In a scrubber dryer, air and dirty water are sucked from the floor up to a tank. This part is the fixed upright length of that line.

- It passes through an 8 mm steel frame plate, whose underside is the datum, z 0, and is welded to it.
- Below, a flexible hose is pushed over its end, which lies at z -22.
- Above, a foam seal with a 38 mm bore is stretched 20 mm over its end, which lies at z 400.
- The tank comes down on the seal each time it is closed, and presses it lightly.
- Inside: dirty water, detergent and grit, at up to 160 mbar below atmosphere.
- Batteries stand beside it, so it must not leak.
- 150 a year.

Both ends want a plain round outside of 40 mm, and the line between them is straight. A length of 40 mm tube does it all, sawn square to 422 mm, with no flange or bead to make.

The bore decides the material. It carries dirty water and detergent all day, and a coat deep inside a 422 mm tube cannot be relied on, so mild steel would rust from within. Stainless 304 needs no coat there, and it can still be welded to the steel frame. The outside is powder coated with the frame.

The wall is 2 mm. It is thick enough to weld to an 8 mm plate, hardly notices 160 mbar, and leaves a 36 mm bore for the air. One unbroken tube from hose to seal has no joint of its own that could leak beside the batteries.

CAD program (OpenSCAD, mm):

```openscad
// Riser. Here z 0 is its lower end, 22 below the underside of the frame plate.

$fn = 96;

RISER_FOOT = 300;
RISER_TOP = 722;
DUCT_TUBE = 40;

eps = 0.01;

module ring(bore, outside, z0, z1) {
    translate([0, 0, z0])
        difference() {
            cylinder(d = outside, h = z1 - z0);
            translate([0, 0, -eps])
                cylinder(d = bore, h = z1 - z0 + 2 * eps);
        }
}

ring(DUCT_TUBE - 4, DUCT_TUBE, 0, RISER_TOP - RISER_FOOT);
```
